This is the upper skin of a cargo drone's middle fuselage, with the top of the wing's centre on both sides. Coordinates in mm: x from the centre plane, y aft of the datum, z above the floor.

1. Meet the lower skins at z = 605, the nose hood at y = -130 and the engine cowl at y = 533.
2. Follow a fuselage 370 wide at z = 605 with its crown at z = 724, narrowing to 362 and z = 703 at the rear. Blend into wing panels at x = ±425, whose 415 chord starts at y = 35.
3. Carry a service hatch over x ±100, y -120 to 532. Its foam seal lies 2 to 20 inside that edge.
4. Pass the hatch's M4 screws at x ±89, y -90, 40, 170 and 300, and at x ±70, y 517.
5. Let an M5 screw with an 8.5 head drop in at x ±415, y 153.
6. Bear 1 kPa of air load, sun, rain and salt.
7. 30 a year.

The skin is a wide, shallow, doubly curved shell, and 30 a year suits one forming mould. I draw it from polycarbonate sheet to a mean wall of 1.5 mm. Fuselage and both wing roots are one piece, so no seam crosses the blend between them. The fuselage's sides lean in by 3 degrees and the crown falls by 1.5, so the skin lifts off its mould.

The hatch opening is routed afterwards, 156 x 604 mm with 11 mm corners. Its edge stays 2 mm inside the foam at the front and sides and 6 mm at the rear, so the seal always has skin under it.

The ten screw holes are 5.5 mm. That leaves 0.75 mm round an M4 screw, for a formed sheet that never lands exactly. The two holes over the wings' lock screws are 10 mm, so that the screw's head passes as well as the key. Left open, these two would let rain run in beside the wings' electrical sockets. So I close each with a round 20 mm patch of weatherproof tape once its screw is tight, which leaves 5 mm of tape all round the hole and ends at the skin's edge. A fresh patch goes on whenever a wing has been off. The drawn wall thins toward the rim, so the seams need fairing by hand.

CAD program (build123d, mm):

```python
"""Back. The fuselage's back with the top of the centre wing."""

import math
from bisect import bisect
from functools import cache
from itertools import accumulate
from build123d import *

WALL = 1.5
SEAM = 0.18
TRIM_R = 11  # inside corners that the trimming cutter leaves
MID = 605
HULL = [(-648, 5, 600, 610, MID, 2), (-645, 30, 586, 640, MID, 2), (-635, 58, 566, 668, MID, 2), (-615, 85, 534, 690, MID, 2),
        (-580, 108, 472, 703, MID, 2.1), (-530, 124, 380, 711, MID, 2.2), (-460, 141, 308, 716, MID, 2.2), (-380, 159, 272, 719, MID, 2.2),
        (-290, 176, 250, 722, MID, 2.4), (-200, 185, 243, 724, MID, 2.6), (-60, 185, 243, 724, MID, 2.6), (340, 185, 243, 724, MID, 2.6),
        (400, 185, 250, 721, MID, 2.6), (470, 185, 263, 713, MID, 2.6), (550, 180, 284, 700, MID, 2.6), (650, 167, 314, 679, 575, 2.7),
        (740, 146, 334, 651, 540, 2.8), (815, 116, 358, 618, 510, 2.8), (850, 98, 374, 598, 495, 2.8)]
CROWN_FULLNESS = 2.3
SIDE_DRAFT, CROWN_DRAFT = 3, 1.5
HOOD_END = -130
BACK_END = 533
HATCH_FRONT = -120
HATCH_HALF = 100
HATCH_LAP = 22
HATCH_LIFT = 3
HATCH_SCREWS = (-90, 40, 170, 300)
LAST_HATCH_SCREWS = (70, 517)
HINGE_Y = 397
ROOT = 425
SURFACE_CHORD = 53
SKIN_END = -4
SKIN_END_HALF = 7
WING = [(0, -362, 35, 25), (1955, -114, 13, 8)]
FAIRING = [(0, -680, 104, 30, 60), (100, -660, 98, 30, 52), (150, -610, 85, 30, 40), (180, -535, 72, 30, 24), (205, -455, 60, 30, 13),
           (245, -405, 48, 28, 5), (320, -376, 38, 26, 1), (ROOT, *WING[0][1:], 0), (465, -357, 34, 24, 0)]  # last: trailing edge moved aft
JOINER_Z = 610
LOCK_X = 415
LOCK_Y = 153
DOMES_Y = (-315, 498)
CLEAR = {3: 3.4, 4: 4.5, 5: 5.5, 6: 6.6, 8: 9, 12: 12.5}
UP = (0, 0, 1)
DOWN = (0, 0, -1)
AFT = (0, 1, 0)
PORT = (1, 0, 0)
CUT = Mode.SUBTRACT
SIDES = (1, -1)


def sin(a):
    return math.sin(math.radians(a))


def cos(a):
    return math.cos(math.radians(a))


def tan(a):
    return math.tan(math.radians(a))


def at(origin, z=UP, x=None):
    return Plane(origin, x_dir=x, z_dir=z).location


def point(place, x=0, y=0, z=0):
    return (place * Pos(x, y, z)).position


def way(place, x=0, y=0, z=1):
    return point(place, x, y, z) - place.position


def flipped(v):
    return Vector(-Vector(v).X, Vector(v).Y, Vector(v).Z)


def twin(place, flip="x"):
    """The starboard place of a piece that is symmetric, or mirrored, along its own axis flip."""
    p = Plane(place)
    return at(flipped(p.origin), flipped(p.z_dir) * (-1 if flip == "z" else 1), flipped(p.x_dir) * (-1 if flip == "x" else 1))


def both(*places, flip="x"):
    """Each place to port, then to starboard."""
    return [p for place in places for p in (place, twin(place, flip))]


def outline(corners):
    """A flat face through corners (u, v) or (u, v, radius)."""
    face = Face(Wire.make_polygon([(c[0], c[1], 0) for c in corners]))
    for c in corners:
        if len(c) > 2 and c[2]:
            face = face.fillet_2d(c[2], [min(face.vertices(), key=lambda v: math.dist((v.X, v.Y), c[:2]))])
    return face


def patch(u0, u1, v0, v1, r=0):
    return outline([(u0, v0, r), (u1, v0, r), (u1, v1, r), (u0, v1, r)])


def block(x0, x1, y0, y1, z0, z1):
    return Solid.make_box(x1 - x0, y1 - y0, z1 - z0, Plane((x0, y0, z0)))


def rod(start, along, d, length):
    return Solid.make_cylinder(d / 2, length, Plane(start, z_dir=along))


def prism(face, plane, start, end):
    return Solid.extrude(plane.offset(start) * face, plane.z_dir * (end - start))


def drilled(holes):
    """Holes (start, direction, diameter, depth) as solids to cut away."""
    return [rod(*hole[:4]) for hole in holes]


def faired(rows, count):
    """Rows at even steps, on curves that pass through the given ones and never overshoot them."""
    steps = [math.hypot(b[0] - a[0], max(abs(v - u) for u, v in zip(a[1:], b[1:]))) for a, b in zip(rows, rows[1:])]
    rates = [[(v - u) / h for u, v in zip(a, b)] for a, b, h in zip(rows, rows[1:], steps)]
    slopes = [rates[0], *([2 * p * q / (p + q) if p * q > 0 else 0 for p, q in zip(a, b)] for a, b in zip(rates, rates[1:])), rates[-1]]
    out = []
    for i in range(count):
        s, k = i * sum(steps) / (count - 1), 0
        while k < len(steps) - 1 and s > steps[k]:
            s, k = s - steps[k], k + 1
        t, h = s / steps[k], steps[k]
        out.append([(1 + 2 * t) * (1 - t) ** 2 * a + t * (1 - t) ** 2 * h * p + t * t * (3 - 2 * t) * b + t * t * (t - 1) * h * q
                    for a, b, p, q in zip(rows[k], rows[k + 1], slopes[k], slopes[k + 1])])
    return out


def quarter(half, high, fullness, draft, count=12):
    """Even points on a quarter of a fuselage section, from its widest line to the centre line."""
    fine = [(half, 0)]
    for k in range(1, 400):
        c, s = cos(k * 90 / 400) ** (2 / fullness), sin(k * 90 / 400) ** (2 / fullness)
        fine.append(((half - tan(draft) * high * s) * c, (high - tan(CROWN_DRAFT) * half * c) * s))
    fine.append((0, high))
    run = [0, *accumulate(math.dist(a, b) for a, b in zip(fine, fine[1:]))]
    spots = [(bisect(run, s := run[-1] * k / count) - 1, s) for k in range(1, count)]
    return [fine[0], *(tuple(a + (b - a) * (s - run[i]) / (run[i + 1] - run[i]) for a, b in zip(fine[i], fine[i + 1])) for i, s in spots), fine[-1]]


def inset(grid, depth, gains=None):
    """Rings of points, moved inward square to the surface that they span; a curve's control points move further than the curve, by their gains."""
    out = []
    for i, ring in enumerate(grid):
        before, after, moved = grid[max(i - 1, 0)], grid[min(i + 1, len(grid) - 1)], []
        for j, p in enumerate(ring):
            across = (ring[(j + 1) % len(ring)] - p).normalized() + (p - ring[j - 1]).normalized()
            moved.append(p + (after[j] - before[j]).cross(across).normalized() * (depth * (gains[j] if gains else 1)))
        out.append(moved)
    return out


@cache
def hull(depth=0):
    """The fuselage's body, depth inside its outer face."""
    grid = []
    for y, half, keel, crown, mid, fullness in faired(HULL, 56):
        side = [(x, mid + z) for x, z in quarter(half, crown - mid, CROWN_FULLNESS, SIDE_DRAFT)][::-1] + [(x, mid - z) for x, z in quarter(half, mid - keel, fullness, 0)][1:]
        grid.append([Vector(x, y, z) for x, z in side] + [Vector(-x, y, z) for x, z in side[-2:0:-1]])
    grid = inset(grid, depth)
    for k in (0, -1):
        grid[k] = [Vector(p.X, HULL[k][0] + depth, p.Z) for p in grid[k]]
    n = len(grid[0]) // 4
    return Solid.make_loft([Wire([Edge.make_spline((ring + ring[:1])[k * n:(k + 1) * n + 1], parameters=list(range(n + 1))) for k in range(4)]) for ring in grid])


@cache
def on_skin(start, along):
    """The place where a line from inside meets the fuselage's outer face, with z pointing out of it."""
    hits = [hit for hit in hull().find_intersection_points(Axis(start, along)) if (hit[0] - Vector(start)).dot(Vector(along)) > 0]
    spot, normal = hits[0]
    if not start[0] and not along[0]:
        normal = Vector(0, normal.Y, normal.Z)
    return at(spot, normal * math.copysign(1, normal.dot(Vector(along))))


def foil(z, nose, above, below, aft=0, blunt=3.5):
    """Control points of a wing section: over the top from the leading to the trailing edge, and back underneath."""
    chord, halves = SURFACE_CHORD - nose, []
    for side, high in ((1, above), (-1, below)):
        end = max(SKIN_END_HALF, high / 5)
        halves.append([Vector(x, side * y, z) for x, y in (
            (nose + 0.045 * high, 0.75 * high), (nose + 0.2 * chord, 1.4 * high), (SKIN_END - chord / 3, end + 0.9 * (high - end)),
            (SKIN_END, end), (SKIN_END + 25 + aft / 2, 0.6 * end), (SURFACE_CHORD + aft - 0.2, blunt))])
    return [Vector(nose, 0, z), *halves[0], Vector(SURFACE_CHORD + aft, 0, z), *halves[1][::-1]]


FOIL_GAINS = (1, 1.8, 1, 1, 1, 0.8, 2.2, 1.1, 2.2, 0.8, 1, 1, 1, 1.8)


def foil_wire(ring):
    return Wire([Edge.make_bezier(*(ring + ring[:1])[a:b + 1]) for a, b in ((0, 4), (4, 7), (7, 10), (10, 14))])


CENTRE_WING = Plane((0, HINGE_Y, MID), x_dir=AFT, z_dir=PORT)


@cache
def fairing(depth=0):
    """The centre wing, which blends into the fuselage."""
    rows = faired([(-r[0], *r[1:]) for r in FAIRING[:0:-1]] + FAIRING, 45)
    grid = inset([foil(*row, blunt=5) for row in rows], -depth, FOIL_GAINS)
    for k, out in ((0, -1), (-1, 1)):
        grid[k] = [Vector(p.X, p.Y, out * (FAIRING[-1][0] + depth)) for p in grid[k]]
    return Solid.make_loft([foil_wire([CENTRE_WING.from_local_coords(p) for p in ring]) for ring in grid])


HATCH_AT = Pos(0, 0, HATCH_LIFT)


def hatch_screws():
    return [HATCH_AT * on_skin((HATCH_HALF - HATCH_LAP / 2, y, MID), UP) for y in HATCH_SCREWS]


def last_hatch_screws():
    return both(HATCH_AT * on_crown(*LAST_HATCH_SCREWS[::-1]))


def all_hatch_screws():
    return [*both(*hatch_screws()), *last_hatch_screws()]


def on_crown(y, x=0):
    return on_skin((x, y, MID - 50), UP)


def hatch_cut():
    return patch(HATCH_LAP - HATCH_HALF, HATCH_HALF - HATCH_LAP, HATCH_FRONT + HATCH_LAP, DOMES_Y[1] + 8, TRIM_R)


def back_holes():
    """For the hatch's screws, and over the wings' lock screws, where tape closes them once the wings are on."""
    return [*((p.position, way(p, z=-1), CLEAR[5], 8) for p in all_hatch_screws()), *(((s * LOCK_X, LOCK_Y, JOINER_Z + 36), DOWN, 10, 12) for s in SIDES)]


def blended(depth, room):
    with BuildPart() as body:
        add([hull(depth) & room, fairing(depth) & room])
    return body.part


with BuildPart() as back:
    add(blended(0, block(-ROOT, ROOT, HOOD_END, BACK_END, MID + SEAM / 2, 800)))
    add(blended(WALL, block(-ROOT - 5, ROOT + 5, HOOD_END - 5, BACK_END + 5, MID + SEAM / 4, 800)), mode=CUT)
    add([prism(hatch_cut(), Plane.XY, MID, 800), *drilled(back_holes())], mode=CUT)

result = back.part
```
